A toy vehicle's chassis folds about a cross shaft, and this piece holds the front half at one of three angles to a central yoke. Take the shaft's axis as datum.

The piece pivots on a 2 mm screw in the yoke, 28.06 mm from the axis, between cheeks 4.2 mm apart. A removable steel pin, hexagonal and 3.0 mm across flats, joins it to two lugs on the frame, also 4.2 mm apart. The pin too is 28.06 mm from the axis, and stands 16, 32 or 48 degrees round from the pivot. It turns with the frame: the normal of its outer flat always leans 6.1 degrees from the radius toward the pivot.

Below and behind the pivot there is 3.9 mm of room. A hand on the vehicle pushes pivot and pin together with about 40 N. Children change the setting by hand. We need 60,000 a year.

Pivot and pin lie on one circle, so the link is an arc of 28.06 mm radius with a 2.3 mm screw hole and three pin holes at 16, 32 and 48 degrees. It is moulded in ABS, parted on its middle plane.

The holes are hexagons 3.2 mm across flats, which gives the pin 0.2 mm of play for a child's aim. Each is turned to suit the pin at its own setting.

The arc is 7 mm wide, so its end has a 3.5 mm radius and turns within the 3.9 mm of room. Thickness is 3.8 mm in the 4.2 mm gaps, but only at a ring round each hole and a 1.2 mm flange along the back. The rest is a 2 mm web, which avoids a thick section.

At the third hole the arc bows 2.4 mm off the line of force. 40 N then bends it with 97 N mm, and with the direct load the web alone sees about 9 MPa, which is low for ABS.

The model, in build123d:

```python
"""Front link. The origin is the pivot, at mid-thickness, with z along its screw; the shaft's axis is at x = 0, y = -28.06, and the pin holes follow toward +x."""

import math
from build123d import *

FINE_DRAFT = 0.6  # degrees, in a socket beyond its parallel land; the holes here are parallel right through
LEAD_IN = 0.3
SHAFT_AF = 3.0
HEX_SLIP, HEX_LAND = SHAFT_AF + 0.05, 4.6  # hex_socket's defaults, a closer fit; the pin holes here replace both
CLEAR_D = 2.3
LOCK_CLEAR_AF = 3.2
PITCH, SPROCKET_TEETH, RUN_LINKS = 7.9, 8, 10
TOOTH_ANGLE = 360 / SPROCKET_TEETH
ARM = (RUN_LINKS + 0.5) * PITCH  # centre shaft to each axle
AXLE_Z = 13.3
LUG_X = 3.0
LUG_Z = 27.9
DROOP = TOOTH_ANGLE / 4  # each arm below the level, as drawn
FRONT_TILT = DROOP + math.degrees(math.asin(AXLE_Z / ARM))
FRONT_FOLDS = (0, 16, 32)
FIRST_HOLE = 16  # degrees from the front link's pivot
ARC_R = math.hypot(LUG_X, LUG_Z)
ARC_HALF, ARC_THICK, ARC_WEB, ARC_EYE_R = 3.5, 3.8, 2.0, 2.7


def slope(degrees):
    return math.tan(math.radians(degrees))


def outline(points, radius=0.0):
    """A polygon with round corners: one radius for all, or one for each point."""
    radii = radius if isinstance(radius, (tuple, list)) else [radius] * len(points)
    turning = sum(a[0] * b[1] - a[1] * b[0] for a, b in zip(points, [*points[1:], points[0]]))
    with BuildSketch(mode=Mode.PRIVATE) as shape:
        Polygon(*(points if turning > 0 else points[::-1]), align=None)
        for point, r in zip(points, radii):
            if r:
                fillet(shape.vertices().sort_by_distance((*point, 0))[0], r)
    return shape.sketch


def turned(points, radius=0.0, arc=360):
    """The solid of revolution about z of these (r, z) points, symmetric about +x."""
    section = outline(points, radius)
    with BuildPart(mode=Mode.PRIVATE) as solid:
        with BuildSketch(Plane.XZ.rotated((0, 0, -arc / 2 if arc < 360 else 0))):
            add(section)
        revolve(axis=Axis.Z, revolution_arc=arc)
    return solid.part


def bore(diameter, start, end, lead=LEAD_IN, draft=0.0):
    """A hole on the z axis with a lead-in at `start`; a drafted one has its size half-way down."""
    way, taper = math.copysign(1, end - start), abs(end - start) / 2 * slope(draft)
    return turned([(0, start), (diameter / 2 + taper + lead, start), (diameter / 2 + taper, start + way * lead), (diameter / 2 - taper, end), (0, end)])


def hex_socket(middle, *mouths, long=HEX_LAND, across=HEX_SLIP):
    """The sliding fit for a hexagon: a parallel land centred on z = middle, which opens with draft and a lead-in toward each mouth."""
    with BuildPart(mode=Mode.PRIVATE) as socket:
        with BuildSketch(Plane.XY.offset(middle)):
            RegularPolygon(across / 2, 6, major_radius=False)
        extrude(amount=long / 2, both=True)
        for mouth in mouths:
            way = math.copysign(1, mouth - middle)
            land = middle + way * long / 2
            flat = across / 2 + abs(mouth - land) * slope(FINE_DRAFT)
            if abs(mouth - land) > 0.01:
                for z, half in ((land, across / 2), (mouth, flat)):
                    with BuildSketch(Plane.XY.offset(z)):
                        RegularPolygon(half, 6, major_radius=False)
                loft(ruled=True)
            corner = flat / math.cos(math.pi / 6)
            add(turned([(0, mouth), (corner + 0.15, mouth), (corner - 0.45, mouth - way * 0.6), (0, mouth - way * 0.6)]))
    return socket.part


LUG_ANGLE = FRONT_TILT + math.degrees(math.atan2(LUG_X, LUG_Z))
angles = [FIRST_HOLE + fold for fold in FRONT_FOLDS]
turns = [LUG_ANGLE - FIRST_HOLE - FRONT_TILT - fold for fold in FRONT_FOLDS]

pivot, *holes = [(ARC_R * math.sin(math.radians(a)), ARC_R * (math.cos(math.radians(a)) - 1)) for a in (0, *angles)]
with BuildLine(mode=Mode.PRIVATE):
    spine = ThreePointArc(pivot, holes[0], holes[-1])
with BuildPart(mode=Mode.PRIVATE) as link:
    with BuildSketch():
        SlotArc(spine, 2 * ARC_HALF)
    extrude(amount=ARC_WEB / 2, both=True)
    with BuildSketch():  # the flange along its back, and a ring round each hole
        SlotArc(spine, 2 * ARC_HALF)
        with Locations((0, -ARC_R)):
            Circle(ARC_R + ARC_HALF - 1.2, mode=Mode.SUBTRACT)
        with Locations(pivot, *holes):
            Circle(ARC_EYE_R)
    extrude(amount=ARC_THICK / 2, both=True)
    add(bore(CLEAR_D, ARC_THICK / 2, -ARC_THICK / 2), mode=Mode.SUBTRACT)
    with Locations(*[Pos(*hole) * Rot(0, 0, turn) for hole, turn in zip(holes, turns)]):
        add(hex_socket(0, ARC_THICK / 2, -ARC_THICK / 2, long=ARC_THICK, across=LOCK_CLEAR_AF), mode=Mode.SUBTRACT)

result = link.part
```
